This cover closes the top of a pool robot between two lids and guides the pump's jet out. All sizes are from the robot's middle and the floor, with x rearward. The impeller, 64 mm across, turns about the vertical centre line between heights 210 and 231.5. A finger grille of 71 mm sits above it at height 248, held by two 2.9 mm screws at y ±28.5. A cable gland with a 20 mm thread stands at x -14, y -55, height 250.5. The frame takes 4.2 mm screws at x -75 and x 82, y ±156, and its side walls, at y ±146, end at height 215.8 between x -46 and 98; the pump must draw no water over them. Each of these walls has a slot 14 wide at x 0, open at the top, which the cover must fill down to the drive shaft's bush, 18 across at height 150.25. Filter cartridges lift out under both lids and need the room between y ±128 clear. On each side the cover meets a side panel, whose upper edge climbs from height 146 at the front to 196 near the middle and falls to about 187 at the rear. It also meets the surround of the handle's slot there, 24 wide, whose middle line runs in an arc from x -42, height 187, to x 47, height 198. The rear lid turns about x 134, height 225. The lids' catches need keepers at x -42, height 234, and x 51, height 241. It lives in sun and chlorinated water, and 30,000 are needed a year.

Sun and chlorine point to ASA, and the double-curved skin with its many fittings to injection moulding. The skin is 3 mm thick, and everything inside hangs downward so that it leaves the mould without slides.

The pump duct is part of the cover. It is 66 mm wide at the top and a little wider below, which leaves about 1.3 mm round the impeller's tips. Curtains about 2 thick hang over the frame's side walls and stop 0.2 above them, so little water gets past the filters there.

Each lid's keeper is a tab about 2 thick. A rib braces it against the duct, so it stays put when a catch is pulled. The four screws sit in wells under the lids, out of sight.

The mould parts along the cover's lower seam and the lids' window floors. It is gated in the middle of the rear edge, on a small flat.

The part in build123d (millimetres):

```python
"""Top cover."""

import math
from bisect import bisect
from functools import cache
from build123d import *

WALL = 3
GAP = 0.3  # seams between covers
DRAFT = 1
LONG_DRAFT = 0.6  # curtains, deep ribs and the seam at the sides
SHUT_DRAFT = 3.5  # edges of windows and notches, where the halves of a mould shut on each other
UP = (Align.CENTER, Align.CENTER, Align.MIN)
CLEAR = {2.9: 3.3, 3.5: 4, 4.2: 4.6}
STATIONS = (-1, -0.55, -0.15, 0.25, 0.6, 1)
CROWN, BOW_WIDTH = 0.04, 0.45
HULL = [
    (-204, 210, 197, 10, 0, (-8, -8, -8, -8, -8, -8)),
    (-207, 213, 198.5, 10, 0, (4, 8, 14, 16, 12, 4)),
    (-210, 216, 200, 10, 0, (14, 23, 34, 39, 30, 14)),
    (-213, 219, 202, 10, 0, (21, 33, 47, 54, 41, 21)),
    (-216, 222, 205, 10, 0, (26, 39, 54, 62, 47, 26)),
    (-218, 224, 209, 10, 0, (32, 46, 62, 70, 55, 32)),
    (-219, 225, 211, 10, 0, (45, 60, 76, 86, 70, 45)),
    (-214, 220, 211.5, 10, 0, (62, 78, 94, 106, 91, 63)),
    (-205, 209, 211.3, 10, 0, (79, 92, 108, 121, 105, 81)),
    (-193, 196, 209.5, 10, 2.5, (92, 103, 119, 132, 117, 95)),
    (-179, 183, 203, 8, 7, (104, 115, 128, 140, 128, 110)),
    (-166, 166.5, 201.5, 5.6, 3, (118, 129, 141, 151, 144, 126)),
    (-159.5, 157.5, 201, 4.5, 0, (134, 146, 159, 168, 164, 143)),
    (-157.5, 155.5, 200, 4, 0, (152, 164, 175, 182, 179, 166)),
    (-155, 154, 197.5, 3.7, 0, (171, 183, 193, 199, 197, 188)),
    (-149.5, 151, 192.5, 3.5, 0, (187, 200, 210, 215, 213, 206)),
    (-141, 146, 183, 3.3, 0, (201, 214, 223, 228, 226, 220)),
    (-127, 137, 167, 3.1, 0, (213, 225, 234, 238, 237, 231)),
    (-104, 121, 140, 2.8, 0, (227, 236, 243, 246, 245, 242)),
    (-88, 109.5, 121, 2.65, 0, (234.5, 241.5, 247, 249.4, 248.8, 246.5)),
    (-72, 97, 102, 2.5, 0, (241, 246, 250, 252, 252, 250)),
    (-55, 83, 82, 2.35, 0, (246.7, 250.4, 253, 254.5, 254.9, 253.2)),
    (-38, 68, 62, 2.2, 0, (251.5, 254, 255.5, 256.5, 257, 256)),
    (-10, 42, 29, 2, 0, (257, 257.6, 258, 258.4, 258.6, 258.6)),
    (5, 23, 10, 2, 0, (258.8, 258.8, 258.8, 258.8, 258.8, 258.8)),
]
SEAM = [(-235, 146), (-190, 146), (-156, 146), (-136, 150), (-110, 159), (-85, 169), (-55, 182), (-20, 191.5), (20, 196), (60, 195), (104, 191), (145, 187), (190, 186), (235, 186)]
PANEL_Y = 109
FRONT_LID_EDGE = [(-170, 169), (-150, 177), (-123, 189.5), (-98, 200), (-66, 211), (-51, 216), (-42, 221), (-36, 229), (-34, 240)]
TONGUE = [(PANEL_Y, 140), (110, 157), (113, 168), (120, 176), (131, 183), (142, 191)]
REAR_LID_EDGE = [(36.5, 241), (38, 233), (44, 228), (54, 225.5), (70, 223.5), (93, 220), (118, 216), (134, 215)]
BRIDGE_EDGE, SCALLOP_R = [(35, -195), (49, -105), (54.1, 0), (49, 105), (35, 195)], 43.2  # at the foot of their leaning faces
REAR_HINGE = (134, 225)
REAR_SWING = 10
CATCHES = {-1: (42, 234), 1: (51, 241)}  # distance from the middle and height of each lid's keeper
FINGER_RECESSES = [  # (x, y, z, half length, half depth) of each section
    [(-60, 192, 204, 5, 3), (-57, 192, 207, 12, 7), (-53, 191, 213, 17, 10), (-51, 190, 222, 19, 11), (-51, 190, 244, 21, 12)],
    [(56, 190, 217, 6, 3), (54, 190, 219, 13, 7), (52, 189, 224, 18, 10), (52, 188, 232, 20, 11), (52, 188, 252, 22, 12)],
]
DECKS = (FRONT_LID_EDGE[:7], [(48, 226.6), *REAR_LID_EDGE[3:-1], (142, 213)])  # beside the cartridges
FILTER_WELL_Y = 128
CURTAIN_X = (-46, 98)
CURTAIN_Z = 216
RISER_X, RISER_T = (-43, 50), 2.4  # from within one deck to within the other
COVER_SCREWS, COVER_SCREW_Y = ((-75, 203), (82, 217)), 156  # (x, height of the head)
GATE_LAND = (7, 2)
COVER_GATE = (154, 189.7)
DUCT_D = 66
DUCT_Z = 211
GRILLE_D = 71
GRILLE_Z = 248
GRILLE_SCREWS = ((0, 28.5), (0, -28.5))
CABLE_X = -14
CABLE_Y = -55
CABLE_PAD_Z = 250.5
GLAND_D = 20
SLOT_CENTRE, SLOT_R = (33.5, -70), 268
NOTCH_FIRST, NOTCH_PITCH, NOTCHES = -16.4, 6.4, 4
SURROUND_W = 24
SURROUND_Y = (192, 200.5)
COARSE, DRIVE_TEETH, COMPOUND_TEETH = 2.75, 17, 29
FINE, FINE_TEETH, PINION_TEETH = 2, 43, 14
BRUSH_Z = 30
COMPOUND_Z = BRUSH_Z + FINE * (FINE_TEETH + PINION_TEETH) / 2
DRIVE_Z = COMPOUND_Z + COARSE * (DRIVE_TEETH + COMPOUND_TEETH) / 2
DRIVE_BUSH_D = 18
FRAME_Y = 146
SHAFT_SLOT = 14


def lean(depth, draft=DRAFT):
    return abs(depth) * math.tan(math.radians(draft))


def polar(radius, angle, centre=(0, 0)):
    return (centre[0] + radius * math.cos(math.radians(angle)), centre[1] + radius * math.sin(math.radians(angle)))


def side(y):
    """The plane across the robot at y, with x and z as its axes."""
    return Plane.XZ.offset(-y)


def facing(origin, way):
    return Plane(origin, z_dir=way)


def inset(points, depth, closed=False):
    """The same line, moved to its left."""
    line = [Vector(p) for p in points]
    before, after = (line[-1:] if closed else line[:1]) + line[:-1], line[1:] + (line[:1] if closed else line[-1:])
    ways = [sum((step.normalized() for step in (p - a, b - p) if step.length), Vector()).normalized() for a, p, b in zip(before, line, after)]
    return [(p.X - way.Y * depth, p.Y + way.X * depth) for p, way in zip(line, ways)]


def outline(plane, *runs):
    """A closed sketch: a pair is a corner, a list of pairs is a smooth curve."""
    ends = [(run[0], run[-1]) if isinstance(run, list) else (run, run) for run in runs]
    with BuildSketch(plane) as sketch:
        with BuildLine():
            for run, (_, last), (first, _) in zip(runs, ends, ends[1:] + ends[:1]):
                if isinstance(run, list):
                    Spline(*run)
                if math.dist(last, first) > 1e-6:
                    Line(last, first)
        make_face()
    return sketch.sketch


def across(y0, y1, *runs, mode=Mode.ADD):
    """Extrudes an outline in x and z from y0 to y1."""
    extrude(outline(side(y0), *runs), y1 - y0, dir=(0, 1, 0), mode=mode)


def turned(*corners, mode=Mode.ADD):
    """Revolves an outline of (radius, z) about z."""
    revolve(outline(Plane.XZ, *corners), Axis.Z, mode=mode)


def boss(places, d, height, draft=DRAFT, mode=Mode.ADD):
    """Round posts that narrow as they rise from each place."""
    with Locations(*places):
        if draft:
            Cone(d / 2, d / 2 - lean(height, draft), height, align=UP, mode=mode)
        else:
            Cylinder(d / 2, height, align=UP, mode=mode)


def bore(places, d, depth, draft=0):
    boss(places, d, depth, draft, Mode.SUBTRACT)


def pad(places, length, width, height, radius=0, draft=DRAFT, mode=Mode.ADD):
    """Blocks and ribs that narrow as they rise from each place."""
    with BuildPart() as block:
        with BuildSketch():
            RectangleRounded(length, width, radius) if radius else Rectangle(length, width)
        extrude(amount=height, taper=draft)
    with Locations(*places):
        add(block.part, mode=mode)


def pocket(places, length, width, depth, radius=0, draft=DRAFT):
    pad(places, length, width, depth, radius, draft, Mode.SUBTRACT)


def hanging(*points):
    """Places from which a feature grows downward."""
    return [Plane(p, x_dir=(1, 0, 0), z_dir=(0, 0, -1)) for p in points]


def height_at(heights, u):
    k = min(max(bisect(STATIONS, u) - 1, 0), len(STATIONS) - 2)
    slopes = [(heights[b] - heights[a]) / (STATIONS[b] - STATIONS[a]) for a, b in ((max(k - 1, 0), k + 1), (k, min(k + 2, len(STATIONS) - 1)))]
    step = STATIONS[k + 1] - STATIONS[k]
    t = (u - STATIONS[k]) / step
    return (1 - t) ** 2 * ((1 + 2 * t) * heights[k] + t * step * slopes[0]) + t * t * ((3 - 2 * t) * heights[k + 1] - (1 - t) * step * slopes[1])


def character_line(front, rear, half, fullness, bow, heights, count=56):
    points = []
    for k in range(count):
        turn = 2 * math.pi * k / count
        turn += 0.13 * math.sin(4 * turn)  # closer round the corners
        reach = (abs(math.cos(turn)) ** fullness + abs(math.sin(turn)) ** fullness) ** (-1 / fullness)
        u, v = reach * math.cos(turn), reach * math.sin(turn)
        length = (rear - front) / 2 * (1 - CROWN * v * v) - bow * (1 - math.exp(-(v / BOW_WIDTH) ** 2))
        points.append(Vector((front + rear) / 2 + length * u, half * v, height_at(heights, u)))
    return points


@cache
def hull(depth=0):
    """The outer body, or the one that lies so deep under its skin."""
    lines, sections = [character_line(*row) for row in HULL], []
    for i, line in enumerate(lines):
        points = [p - Vector(0, 0, depth) for p in line]
        if 0 < i < len(lines) - 1:
            for k, p in enumerate(line):
                along = (line[(k + 1) % len(line)] - p).normalized() + (p - line[k - 1]).normalized()
                rising = (lines[i + 1][k] - p).normalized() + (p - lines[i - 1][k]).normalized()
                points[k] = p - along.cross(rising).normalized() * depth
        elif i == 0:
            points = [Vector(p.X * (1 - depth / HULL[0][1]), p.Y * (1 - depth / HULL[0][2]), p.Z) for p in points]
        sections.append(Wire([Edge.make_spline(points, periodic=True, parameters=list(range(len(points) + 1)))]))
    return Solid.make_loft(sections)


def notch(k, above=0):
    """The (x, z) of the handle slot's notch k, or of a point so far above it."""
    return polar(SLOT_R + above, 90 - NOTCH_FIRST - k * NOTCH_PITCH, SLOT_CENTRE)


def slot_shape(y, width, above=0, ends=(0, NOTCHES - 1)):
    with BuildSketch(side(y)) as slot:
        SlotArc(Edge.make_three_point_arc(*[notch(k, above) for k in (ends[0], sum(ends) / 2, ends[1])]), width)
    return slot.sketch


def drawn_out(y0, y1, rise, *runs):
    """An outline drawn out toward the side; it rises (1) or falls (-1) on the way, for the side panel's draft."""
    slope = rise * math.tan(math.radians(LONG_DRAFT))
    return Solid.extrude(Pos(0, 0, (y0 - SURROUND_Y[1]) * slope) * outline(side(y0), *runs).face(), (0, y1 - y0, (y1 - y0) * slope))


@cache
def above_seam():
    with BuildPart() as zone:
        add(drawn_out(0, 250, -1, inset(SEAM, GAP), (SEAM[-1][0], 320), (SEAM[0][0], 320)))
        extrude(slot_shape(170, SURROUND_W + GAP), 90, dir=(0, 1, 0), mode=Mode.SUBTRACT)
        (x0, z0), (x1, z1), r = notch(0), notch(NOTCHES - 1), SURROUND_W / 2 + GAP / 2
        flare = r + lean(17, SHUT_DRAFT)
        across(170, 260, (x0 - r, z0 + 2), (x0 - flare, z0 - 15), (x1 + flare, z1 - 15), (x1 + r, z1 + 2), mode=Mode.SUBTRACT)  # so that the cover lifts off
        pad([(0, FRAME_Y, DRIVE_Z)], SHAFT_SLOT + 4, 8, 60, draft=-DRAFT)  # round the tongue that fills the frame's slot
        mirror(about=Plane.XZ)
    return zone.part


@cache
def front_window(gap=0):
    """The room of the front lid, with its tongue."""
    edge, tongue = inset(FRONT_LID_EDGE, gap), inset(TONGUE, gap)
    with BuildPart() as window:
        extrude(outline(Plane.YZ.offset(-175), tongue, (tongue[-1][0], 200), (-tongue[-1][0], 200), [(-y, z) for y, z in tongue[::-1]]), 55, dir=(1, 0, 0))
        split(bisect_by=facing((FRONT_LID_EDGE[2][0], 0, FRONT_LID_EDGE[2][1]), Vector(-1, 0, 0).rotate(Axis.Y, SHUT_DRAFT)))
        across(-220, 220, edge, (edge[-1][0] + lean(285 - edge[-1][1], SHUT_DRAFT), 285), (edge[0][0], 285))
        bore([(0, 0, 230)], 2 * (SCALLOP_R + gap), 60, SHUT_DRAFT)
    return window.part


@cache
def rear_window(gap=0):
    edge, bridge = inset(REAR_LID_EDGE, gap)[:-1], inset(BRIDGE_EDGE, -gap)
    with BuildPart() as window:
        with BuildSketch(side(-220)):
            with BuildLine():
                Spline(*edge, polar(REAR_SWING - gap, -90, REAR_HINGE))
                heel = CenterArc(REAR_HINGE, REAR_SWING - gap, -90, 88)
                Polyline(heel @ 1, heel @ 1 + (2, 60), (edge[0][0] - lean(285 - edge[0][1], SHUT_DRAFT), 285), edge[0])
            make_face()
        extrude(amount=-440)
        extrude(outline(Plane.XY.offset(205), bridge, (160, 195), (160, -195)), 85, dir=(-lean(1, SHUT_DRAFT), 0, 1), mode=Mode.INTERSECT)
    return window.part


def finger_recess(sections, way, grow=0):
    return Solid.make_loft([Wire([Edge.make_ellipse(a + grow, b + grow, Plane.XY.shift_origin((x, way * y, 0)).offset(z - grow * (k < 2) / (k + 1)))]) for k, (x, y, z, a, b) in enumerate(sections)])


@cache
def top_cover_form():
    """The hull, less all that opens upward."""
    with BuildPart() as form:
        add(hull())
        add([front_window(), rear_window()], mode=Mode.SUBTRACT)
        add([finger_recess(sections, way) for sections in FINGER_RECESSES for way in (1, -1)], mode=Mode.SUBTRACT)
        wells = [(x, way * COVER_SCREW_Y, z) for x, z in COVER_SCREWS for way in (1, -1)]
        bore(wells, 9.4, 10, -2)
        bore(hanging(*wells), CLEAR[4.2], WALL + 1)
        bore([(0, 0, GRILLE_Z)], GRILLE_D + GAP, 16, -DRAFT)
        with BuildSketch(Plane.XY.offset(GRILLE_Z)):  # the outlet, with two lugs for the grille's screws
            Circle(DUCT_D / 2 - 1)
            for x, y in GRILLE_SCREWS:
                SlotCenterPoint((x, 1.1 * y), (x, y), 7, mode=Mode.SUBTRACT)
        extrude(amount=-WALL - 1, taper=DRAFT, mode=Mode.SUBTRACT)
        bore(hanging(*[(*spot, GRILLE_Z) for spot in GRILLE_SCREWS]), CLEAR[2.9], WALL + 1)
        bore([(CABLE_X, CABLE_Y, CABLE_PAD_Z)], GLAND_D + 7.5, 10, -3)
        bore(hanging((CABLE_X, CABLE_Y, CABLE_PAD_Z)), GLAND_D + 0.5, WALL + 1, DRAFT)
    return form.part


def deck_risers():
    """Outside the curtains each deck rises to the bridge, so that the pump draws no water from behind the side panels."""
    with BuildPart() as risers:
        add([front_window(-RISER_T), rear_window(-RISER_T)])
        with Locations((RISER_X[0], FRAME_Y, CURTAIN_Z)):
            Box(RISER_X[1] - RISER_X[0], 60, 40, align=Align.MIN, mode=Mode.INTERSECT)
        mirror(about=Plane.XZ)
    return risers.part


@cache
def top_cover_room():
    """Its hollow, less decks, duct and ribs."""
    with BuildPart() as room:
        add(hull(WALL))
        split(bisect_by=Plane.XY.offset(140))
        for way in (1, -1):
            for edge in DECKS:
                under = inset(edge, -WALL)
                across(way * FILTER_WELL_Y, way * 210, under, (under[-1][0] + 0.4, 240), (under[0][0] - 0.3, 240), mode=Mode.SUBTRACT)
            pocket(hanging((sum(CURTAIN_X) / 2, way * FRAME_Y, 250)), CURTAIN_X[1] - CURTAIN_X[0], 2.4, 250 - CURTAIN_Z, draft=LONG_DRAFT)  # closes the suction chamber
            pocket(hanging((0, way * FRAME_Y, 250)), SHAFT_SLOT + 0.2, 3.4, 250 - DRIVE_Z - DRIVE_BUSH_D / 2 - 0.5, draft=LONG_DRAFT)  # and the slot over the drive shaft
            for sections in FINGER_RECESSES:
                add(finger_recess(sections, way, WALL - 0.5), mode=Mode.SUBTRACT)
        add(deck_risers(), mode=Mode.SUBTRACT)
        bore(hanging(*[(x, way * COVER_SCREW_Y, z + 8) for x, z in COVER_SCREWS for way in (1, -1)]), 15, 8 + WALL, 2)
        with BuildPart(mode=Mode.SUBTRACT):  # pump duct
            turned((0, 262), (0, GRILLE_Z - WALL), (DUCT_D / 2, GRILLE_Z - WALL), (DUCT_D / 2 + 0.4, DUCT_Z + 2), (DUCT_D / 2 + 1.2, DUCT_Z), (DUCT_D / 2 + 2.4, DUCT_Z),
                   (DUCT_D / 2 + 2.8, GRILLE_Z - WALL), (GRILLE_D / 2 + 2.5, GRILLE_Z - 1), (GRILLE_D / 2 + 2.8, 262))
        bore(hanging((CABLE_X, CABLE_Y, 258)), GLAND_D + 13, 258 - CABLE_PAD_Z + WALL, 3)
        for end, (x, z) in CATCHES.items():
            pocket(hanging((end * (x - 1.3), 0, 257)), 2.2, 14, 257 - z, draft=LONG_DRAFT)
            pocket(hanging((end * (x + DUCT_D / 2) / 2, 0, 257)), x - DUCT_D / 2 - 2.4, 2, 256 - z, draft=LONG_DRAFT)  # braces the keeper against the duct
    return room.part


def gate_land(x, z):
    width, depth = GATE_LAND
    with Locations((x - math.copysign(depth / 2, x), 0, z)):
        Box(depth, width, depth)


with BuildPart() as cover:
    add(top_cover_form())
    add(above_seam(), mode=Mode.INTERSECT)
    add(top_cover_room(), mode=Mode.SUBTRACT)
    gate_land(*COVER_GATE)

result = cover.part
```
